Needed: 400,000 shafts a year, each carrying one propeller of a toy quadcopter. Heights are from the lower end of the gear's hub, which the shaft must lift.

- Gear hub: 10.5 mm long. Its bore is 2.03 mm from 6 mm upward, to be gripped, and at least 2.10 mm below, with a lead-in that opens to 2.63 mm at the lower end.
- Two oiled bronze bushes, bore 2.00 mm: 10.7 to 12.7 mm and 35.2 to 37.2 mm.
- Propeller: bore 2.00 mm from 37.4 mm to a closed end at 44.3 mm. From 40.2 mm up, one side of the bore closes in, to a flat 0.70 mm from the axis above 40.9 mm. A 1.2 mm cross screw passes square to that flat at 42.3 mm.
- A 5 mm hole in the housing's floor surrounds the gear's hub from 1.0 to 1.7 mm. The shaft's lower end is put through it from above.
- Torque 8.8 mN m, thrust 0.57 N, up to 4,200 rpm.
- Outdoor use without care; no rust.

At this volume the shaft is headed from wire rather than turned from bar, which would waste the metal round a 2 mm stem. Stainless steel 304 takes heading and needs no plating that would alter the running fit.

The head is 3.4 mm across and 1.2 mm thick. It lifts the gear's hub, so thrust doesn't load the press fit, and it passes the 5 mm hole. The gear sits on a 2.08 mm knurl with 0.05 mm of bite. Above it the stem is ground to 1.96 mm, for 0.04 mm of clearance in the bushes.

The end has a flat 4.3 mm long, 0.68 mm from the axis, which drives the propeller. The cross hole is 1.25 mm, so the screw passes freely. It leaves about 0.37 mm² of steel on each side. Even if all the torque went through there, the shear would be 8.8 / (2 x 0.77 x 0.37) = 15 MPa.

CAD program (FreeCAD, mm):

```python
"""Rotor shaft. The lower end of the gear's hub, from which the brief measures, lies at z = 27."""

import FreeCAD as App
import Part
from FreeCAD import Vector

SHAFT_D = 1.96
KNURL_D = 2.08
KNURL_Z = (33, 37)
SHAFT_TOP = 71.3
SHAFT_HEAD_D, SHAFT_Z = 3.4, (25.8, 27)
FLAT_Y, FLAT_Z = 0.68, 67  # the shaft's flat, which drives the propeller and lines up its cross screw
CROSS_Z = 69.3
CROSS_SCREW_D = 1.2


def slab(x, y, z):
    """A plain block between pairs of coordinates."""
    return Part.makeBox(abs(x[1] - x[0]), abs(y[1] - y[0]), abs(z[1] - z[0]), Vector(min(x), min(y), min(z)))


def about(middle, size):
    return middle - size / 2, middle + size / 2


def turned(*points):
    """A solid of revolution about z from its (radius, z) corners."""
    corners = [Vector(r, 0, z) for r, z in points]
    profile = Part.Face(Part.makePolygon(corners + corners[:1]))
    return profile.revolve(Vector(0, 0, 0), Vector(0, 0, 1), 360)


def shaft_profile(journal):
    (z0, z1), head = SHAFT_Z, SHAFT_HEAD_D / 2
    return [(0, z0), (head - 0.5, z0), (head, z0 + 0.5), (head, z1), (KNURL_D / 2, z1), (KNURL_D / 2, KNURL_Z[1]), (journal / 2, KNURL_Z[1] + 0.2),
            (journal / 2, SHAFT_TOP - 0.3), (journal / 2 - 0.3, SHAFT_TOP), (0, SHAFT_TOP)]


shaft = turned(*shaft_profile(SHAFT_D))
shaft = shaft.cut(Part.makeCylinder((CROSS_SCREW_D + 0.05) / 2, 4, Vector(0, 2, CROSS_Z), Vector(0, -1, 0)))
shaft = shaft.cut(slab(about(0, KNURL_D), (FLAT_Y, KNURL_D), (FLAT_Z, SHAFT_TOP)))

result = shaft
Part.show(result)
```
